A welding robot's torch cable, 20 mm thick, runs through elbow and forearm past motors and four loose leads, and needs a smooth way of its own so that it can slide and be replaced without touching them. At the rear the way turns in a plastic sleeve of 24.3 mm bore, whose stop lip we take as zero; at the front a rubber grommet of 23.4 mm bore grips it from 547.5 mm on and closes with a lip at 554.5 mm, and a split rubber spacer, also 23.4 mm, rides on it at 336.5 mm and carries the four leads, without touching the forearm. It turns with the forearm by 155 degrees each way, lies beside servo motors in air of up to 45 °C, and 400 are used a year.

A straight piece of stock tube is enough, sawn to length with nothing machined on it. I choose nylon, PA12: it is tough, lets the cable's jacket slide, and insulates it from the motors.

The outside is 24 mm. That turns freely in the rear sleeve and is 0.6 mm tight in the grommet and spacer, so the rubber at the front carries the tube round while the rear end slips.

The wall is 1 mm. The bore is then 22 mm and leaves the cable 1 mm all round, enough to slide as the wrist bends. A 2 mm wall would leave it none.

Sawn to 554 mm, the tube could rest against the grommet's lip and still end half a millimetre short of the sleeve's. That is too long. From dry, a tube of PA6 grows about 0.7% in ordinary damp air, here 3.9 mm, and 25 degrees of warmth add 1.1 mm: 5 mm in all, where it would have half a millimetre. The rubber lip cannot give the other 4.5 mm, so the tube would bow or push the grommet out of its hole. So the material is PA12, which grows less than 3 mm here (1.1 mm from damp, 1.5 mm from warmth), and the length is 551 mm, which leaves it 3.5 mm. Fitted against the sleeve's lip, it reaches 3.5 mm into the grommet; fully grown it still ends short of the grommet's lip, and when it shrinks again it stays in the sleeve, whose bore is 4 mm long. The model below shows it half a millimetre off the sleeve's lip.

The spacer holds nothing up, so the tube carries itself between its ends. Under some 10 N/m of cable, leads and its own weight, and with 600 MPa for warm, damp nylon, it sags about 4 mm midway, where no motor is near. Towards the front a wrist motor lies only 2 mm under it, but there, some 45 mm from the grommet, it sags about 1 mm and clears. PA12 softened with plasticiser, as for air hose, is less than half as stiff and could touch the motor, so the tube must be of the grade without it. In the hollow shaft on which the forearm turns, 36 mm wide inside, it has 6 mm all round and sags up to 3.6 mm, so it rests on any lead that lies under it, 4 mm thick, with less than 2 N. The leads rub there as the forearm turns, so their jackets must be looked at whenever the torch cable is replaced.

The part in build123d (millimetres):

```python
"""Torch conduit. Turns with the forearm, and keeps the torch cable off the motors and their leads.

Stock tube of PA12 without plasticiser, sawn to 551 mm.

z runs forward along the tube; the rear sleeve's stop lip, the brief's zero, lies at z = -86.5.
"""

import math
from build123d import *

COVER_REAR = -85
SLEEVE_X = COVER_REAR + 1.5
CONDUIT_D = 24
CONDUIT_WALL = 1
CONDUIT_X = (SLEEVE_X - 2.5, 465)  # leaves 3.5 between the lips of sleeve and grommet, for damp and warmth


def tangents(circles, inset=0):
    """The straight runs between circles (u, v, r) that are passed anticlockwise; a negative r is a hollow."""
    runs = []
    for (u0, v0, r0), (u1, v1, r1) in zip(circles, circles[1:] + circles[:1]):
        angle = math.atan2(v1 - v0, u1 - u0) - math.acos((r0 - r1) / math.hypot(u1 - u0, v1 - v0))
        normal = Vector(math.cos(angle), math.sin(angle))
        runs.append((Vector(u0, v0) + normal * (r0 - inset), Vector(u1, v1) + normal * (r1 - inset)))
    return runs


def outline(circles, inset=0):
    runs, edges = tangents(circles, inset), []
    for (start, end), (following, _) in zip(runs, runs[1:] + runs[:1]):
        edges.append(Edge.make_line(start, end))
        if (following - end).length > 1e-6:
            edges.append(Edge.make_tangent_arc(end, end - start, following))
    return Face(Wire(edges))


def corners(points):
    """The circles that round the corners (u, v, r) of an anticlockwise polygon."""
    circles = []
    for k, (u, v, *r) in enumerate(points):
        here, r = Vector(u, v), r[0] if r else 0
        come = (here - Vector(*points[k - 1][:2])).normalized()
        go = (Vector(*points[(k + 1) % len(points)][:2]) - here).normalized()
        turn = come.cross(go).Z
        centre = here + (go - come) * (r / abs(turn)) if r else here
        circles.append((centre.X, centre.Y, math.copysign(r, turn)))
    return circles


def turned(profile, place=Location()):
    """A half section (r, z) or (r, z, corner radius), anticlockwise, revolved about z."""
    with BuildPart() as body:
        revolve(Plane.XZ * outline(corners(profile)), Axis.Z)
    return place * body.part


def tube(d, z0, z1, bore=0, place=Location()):
    return turned([(bore / 2, z0), (d / 2, z0), (d / 2, z1), (bore / 2, z1)], place)


with BuildPart() as conduit:
    add(tube(CONDUIT_D, *CONDUIT_X, CONDUIT_D - 2 * CONDUIT_WALL))

result = conduit.part
```
